- Job: the upper jaw that clamps four quadcopter arms onto a bottom plate, and the floor under the electronics.
- Datum: the aircraft's vertical axis, x to its left, y to the rear.
- Arms: roots up to 21 mm wide lie underneath, on the four diagonals. Each has M3 screws at radii 31.5 and 53 mm, driven from below.
- No spanner for the arm screws above: a circuit board hangs 3.9 mm over the plate, and motor plugs and leads crowd its corners.
- Board screws: four M3 on a 30.5 mm square pass through and are nutted on top.
- Posts 5 mm thick stand at (±12.7, −51.5) and (±17.3, 52); stay within y = ±48.
- Load: each arm brings 36 N upward, 157 mm beyond its outer screw.
- Every gram counts. Outdoor use, dry.
- 1,000 a year.

The arm screws need threads that hold themselves, since plugs and leads crowd the upper side. I use eight press nuts in 4.25 mm holes. That asks for a soft, stiff sheet: 6061-T6, 3 mm thick, routed and anodised before the nuts go in. An M3 press nut's shank measures up to 4.22 mm and must drop in squarely before it is pressed; a 4.2 mm hole could be 0.02 mm too small for it. So the holes are held to 4.25 mm, +0.08/0, measured after anodising.

Each arm levers on the plate with 36 × 0.157 = 5.7 N m, so the plate spreads into four corners that cover the roots past the outer screws. It measures 88 mm each way and stays clear of the posts.

Between the corners little force flows, so two triangular side windows are cut there. Pockets 2 mm deep, also between the arm screws, leave a 1 mm floor. The pockets keep at least 4 mm from every screw's centre, so there the nuts and arms bear on the full thickness. They open downward, which keeps the face under the board flat. The middle has a 10 mm hole.

The model, in CadQuery:

```python
"""Middle plate."""

import math
import cadquery as cq

HEADINGS = {"front left": -45, "rear left": 45, "rear right": 135, "front right": 225}
PLATE_T = 3
M3_CLEAR = 3.2
STACK_PITCH = 30.5  # standard 30.5 x 30.5 board pattern
STACK_R = STACK_PITCH / math.sqrt(2)
CLAMP_RADII = (31.5, 53)
CLINCH_HOLE = 4.25  # for M3 press nuts; +0.08/0 after anodising
CLAMP_POCKET = [(35.5, -8), (49, -8), (49, 8), (35.5, 8)]  # between the clamp screws, in the arm and in both plates
CLAMP_SIDE = [(44, -44, 2), (44, -31, 2), (40.3, -24, 6), (40.3, 24, 6), (44, 31, 2), (44, 44, 2)]
MIDDLE_OUTLINE = [(24, -40.3, 6), (31, -44, 2), *CLAMP_SIDE, (31, 44, 2), (24, 40.3, 6)]
SIDE_WINDOW = [(22, 0, 3), (36, -18, 1.3), (36, 18, 1.3)]
CENTRE_HOLE_D = 10
PLATE_FLOOR, PLATE_POCKET_R = 1, 2.5
CENTRE_POCKET = [(9.5, -15), (17, -7.5), (17, 7.5), (9.5, 15)]
BAY_POCKET = [(10.5, 17), (18, 24.5)]
MIDDLE_BAY_END = 38


def polar(radius, angle):
    return radius * math.cos(math.radians(angle)), radius * math.sin(math.radians(angle))


def flipped(corners, x=-1, y=1):
    return [(x * c[0], y * c[1], *c[2:]) for c in corners]


def both_sides(half):
    """A whole outline from its half on +x."""
    return half + flipped(half[::-1])


def prism(corners, height, radius=0):
    """An extruded polygon with round corners; a corner's third number is its own radius."""
    body = cq.Workplane("XY").polyline([c[:2] for c in corners]).close().extrude(height)
    for x, y, *own in corners:
        corner = cq.selectors.NearestToPointSelector((x, y, height / 2))
        body = body.edges("|Z").edges(corner).fillet(own[0] if own else radius)
    return body


CLAMP_HOLES = [polar(r, a) for a in HEADINGS.values() for r in CLAMP_RADII]
STACK_HOLES = [polar(STACK_R, a) for a in HEADINGS.values()]

plate = prism(both_sides(MIDDLE_OUTLINE), PLATE_T)
for x in (1, -1):
    plate = plate.cut(prism(flipped(SIDE_WINDOW, x), PLATE_T))

pocket_depth = PLATE_T - PLATE_FLOOR
bay = BAY_POCKET + [(BAY_POCKET[-1][0], MIDDLE_BAY_END)]
for half in (CENTRE_POCKET, bay, flipped(bay, 1, -1)):
    plate = plate.cut(prism(both_sides(half), pocket_depth, PLATE_POCKET_R))

clamp_pocket = prism(CLAMP_POCKET, pocket_depth, PLATE_POCKET_R)
for heading in HEADINGS.values():
    plate = plate.cut(clamp_pocket.rotate((0, 0, 0), (0, 0, 1), heading))

result = (
    plate.faces(">Z")
    .workplane(origin=(0, 0, 0))
    .pushPoints(CLAMP_HOLES)
    .hole(CLINCH_HOLE)
    .pushPoints(STACK_HOLES)
    .hole(M3_CLEAR)
    .pushPoints([(0, 0)])
    .hole(CENTRE_HOLE_D)
)
```
